This piece closes the right flank of a small tin robot, indoors; 50,000 a year. Coordinates are (rearward, up) in mm from a point at floor level.

The body is a steel band 37.3 wide. Its outer face runs 0.32 inside this polygon, rounded 2 mm: (-12, 18), (-16, 24), (-16, 39.5), (-8.5, 58.5), (16.5, 58.5), (16.5, 24), (12.5, 18). The flank's outer face lies 19.25 from mid-band. T-shaped openings, 2.5 wide for the first 1.05 and then 1.3 wide up to 1.8, start 3.1 in from that face. Along the polygon's sides, from each first corner, they sit at 3.6; 7; 3.4 and 16; 4.5 and 18.5; 6 and 28.

The arm's bush has a 3.2 neck at (4, 42.5). The winding key, 5.6 thick, passes at (4.8, 30.5) and needs centring. A 2 mm stud on the arm circles the bush at 12.5, resting 15.3° below straight ahead. Stop it 15° up and 3° down, against 4.9 N.

The flank has to cap a thin band, guide a key and stop an arm. A shallow pan drawn from 0.2 mm DC01, then tinned and painted, does all three.

The pan is 3 mm deep, so its rim ends just before the band's openings. Its wall laps the band with 0.12 mm of play. Eight tabs lie over the openings and are pushed in from outside: 2 mm wide at the root for the 2.5 mm bar of the T, 0.9 mm at the tip for its stem. The rim is slit at its seven corners.

The bush gets a 3.25 mm hole. The keyhole is 6.1 mm, which centres the key within 0.25 mm as it goes in. The stud runs in an arc-shaped slot 2.6 mm wide, whose ends are the two stops. A push of 4.9 N on the sheet's edge gives about 4.9 / (0.2 × 2) = 12 MPa, so the single thickness is enough.

CAD program (CadQuery, mm):

```python
"""Right side. Drawn in (rearward, up) and mirrored at the end: in the result X runs forward, Y up from the floor, and Z outward from the pan's rim."""

from math import asin, atan2, cos, degrees, hypot, radians, sin
import cadquery as cq

TIN = 0.2
TAB_W, TAB_R = 2, 0.15
LOCK_FOLD, LOCK_TIP_W, LOCK_TIP_FOLD = 0.5, 0.9, 1.2
TORSO_LOW = 18
TORSO_TOP = 58.5
BELLY_Y, BELLY_LOW, BELLY_TOP, COLLAR_Y, UNDERCUT = -16, 24, 39.5, -8.5, 4
BACK_Y = 16.5
TORSO = [(BELLY_Y + UNDERCUT, TORSO_LOW), (BELLY_Y, BELLY_LOW), (BELLY_Y, BELLY_TOP), (COLLAR_Y, TORSO_TOP),
         (BACK_Y, TORSO_TOP), (BACK_Y, BELLY_LOW), (BACK_Y - UNDERCUT, TORSO_LOW)]
CHAMFER, BELLY, BREAST, SHOULDERS, SPINE = range(5)  # the panels between those corners
TORSO_R, SIDE_DEPTH, SIDE_EDGE_R = 2, 3, 1
RIM_SLIT_W, RIM_SLIT_L = 0.5, 1.8
CHEST_TABS = [(CHAMFER, 3.6), (BELLY, 7), (BREAST, 3.4), (BREAST, 16), (SHOULDERS, 4.5), (SHOULDERS, 18.5)]
BACK_TABS = [(SPINE, 6), (SPINE, 28)]
KEYHOLE_D = 6.1
CYMBAL_Z = 53.2
CYMBAL_T = 0.25
ARBOR = (4.8, 30.5)
SHOULDER = (4, 42.5)
ELBOW, HAND = (-12, -15.4), (-27.5, -7.7)  # from the shoulder, before RIGHT_ARM_LIFT turns the arm up to its rest
BUSH_NECK_D = 3.2
STOP_R, STOP_SLOT_W, STOP_LIFT, STOP_DROP = 12.5, 2.6, 15, 3  # a stud in a slot bounds the right arm's swing
STUD_D = 2
BEATER_OUT = 2.8
TIP_D = 3.6
FOREARM_ANGLE = atan2(HAND[1] - ELBOW[1], HAND[0] - ELBOW[0])
BEATER = (HAND[0] + BEATER_OUT * cos(FOREARM_ANGLE), HAND[1] + BEATER_OUT * sin(FOREARM_ANGLE))
RIGHT_ARM_LIFT = degrees(asin((CYMBAL_Z + CYMBAL_T + TIP_D / 2 + 0.02 - SHOULDER[1]) / hypot(*BEATER)) - asin(BEATER[1] / hypot(*BEATER)))


def lock_tab(rim, inward):
    """A tab that leaves the outer edge of a rim downward and is then folded toward inward, with a narrower tip."""
    way = cq.Vector(0, 0, -1)
    plane = cq.Plane(origin=rim, xDir=way, normal=way.cross(inward))
    bend = TAB_R + TIN
    c = sin(radians(45))
    tip = LOCK_TIP_FOLD - LOCK_FOLD
    return (
        cq.Workplane(plane)
        .moveTo(0, 0)
        .threePointArc((bend * c, bend - bend * c), (bend, bend))
        .lineTo(bend, bend + LOCK_FOLD)
        .lineTo(TAB_R, bend + LOCK_FOLD)
        .lineTo(TAB_R, bend)
        .threePointArc((TAB_R * c, bend - TAB_R * c), (0, TIN))
        .close()
        .extrude(TAB_W / 2, both=True)
        .union(
            cq.Workplane(plane)
            .moveTo(TAB_R + TIN / 2, bend + LOCK_FOLD + tip / 2)
            .rect(TIN, tip)
            .extrude(LOCK_TIP_W / 2, both=True)
        )
    )


def panel(index, distance):
    """A point of the torso's outline, so far along one panel, and the way inward there."""
    start, end = cq.Vector(*TORSO[index]), cq.Vector(*TORSO[index + 1])
    way = (end - start).normalized()
    return start + way * distance, cq.Vector(way.y, -way.x)


def side_form(inset):
    outline = cq.Workplane("XY").polyline(TORSO[::-1]).close()
    if inset:
        outline = outline.offset2D(-inset, "intersection")
    return (
        outline.extrude(SIDE_DEPTH - inset)
        .edges("|Z").fillet(TORSO_R - inset)
        .faces(">Z").edges().fillet(SIDE_EDGE_R - inset)
    )


def rim_slits():
    """Where a side's rim is slit at its corners, and the angle of each slit."""
    corners = [cq.Vector(*corner) for corner in TORSO]
    for before, corner, after in zip([corners[-1], *corners], corners, [*corners[1:], corners[0]]):
        way = (before - corner).normalized() + (after - corner).normalized()
        inset = TORSO_R / (1 - way.Length ** 2 / 4) ** 0.5 - TORSO_R
        yield corner + way.normalized() * inset, degrees(atan2(way.y, way.x))


def side_pan():
    pan = side_form(0).cut(side_form(TIN))
    for at, angle in rim_slits():
        pan = pan.cut(
            cq.Workplane("XY", origin=at.toTuple())
            .transformed(rotate=(0, 0, angle))
            .rect(1.5, RIM_SLIT_W)
            .extrude(RIM_SLIT_L)
        )
    for place in CHEST_TABS + BACK_TABS:
        pan = pan.union(lock_tab(*panel(*place)))
    return pan


def stop_slot():
    """The arc that the right arm's stud runs in."""
    rest, spare = degrees(atan2(ELBOW[1], ELBOW[0])) - RIGHT_ARM_LIFT, degrees((STOP_SLOT_W - STUD_D) / 2 / STOP_R)
    start, end = rest - STOP_LIFT + spare, rest + STOP_DROP - spare
    middle = (start + end) / 2
    inner, outer = STOP_R - STOP_SLOT_W / 2, STOP_R + STOP_SLOT_W / 2

    def polar(r, angle):
        return r * cos(radians(angle)), r * sin(radians(angle))

    def cap(angle, side):
        x, y = polar(STOP_R, angle)
        dx, dy = polar(side * STOP_SLOT_W / 2, angle + 90)
        return x + dx, y + dy

    return (
        cq.Workplane("XY", origin=(*SHOULDER, 0))
        .moveTo(*polar(outer, start))
        .threePointArc(polar(outer, middle), polar(outer, end))
        .threePointArc(cap(end, 1), polar(inner, end))
        .threePointArc(polar(inner, middle), polar(inner, start))
        .threePointArc(cap(start, -1), polar(outer, start))
        .close()
        .extrude(SIDE_DEPTH)
    )


side = (
    side_pan()
    .cut(cq.Workplane("XY").moveTo(*SHOULDER).circle((BUSH_NECK_D + 0.05) / 2).extrude(SIDE_DEPTH))
    .cut(cq.Workplane("XY").moveTo(*ARBOR).circle(KEYHOLE_D / 2).extrude(SIDE_DEPTH))
    .cut(stop_slot())
)

result = side.mirror("YZ")
```
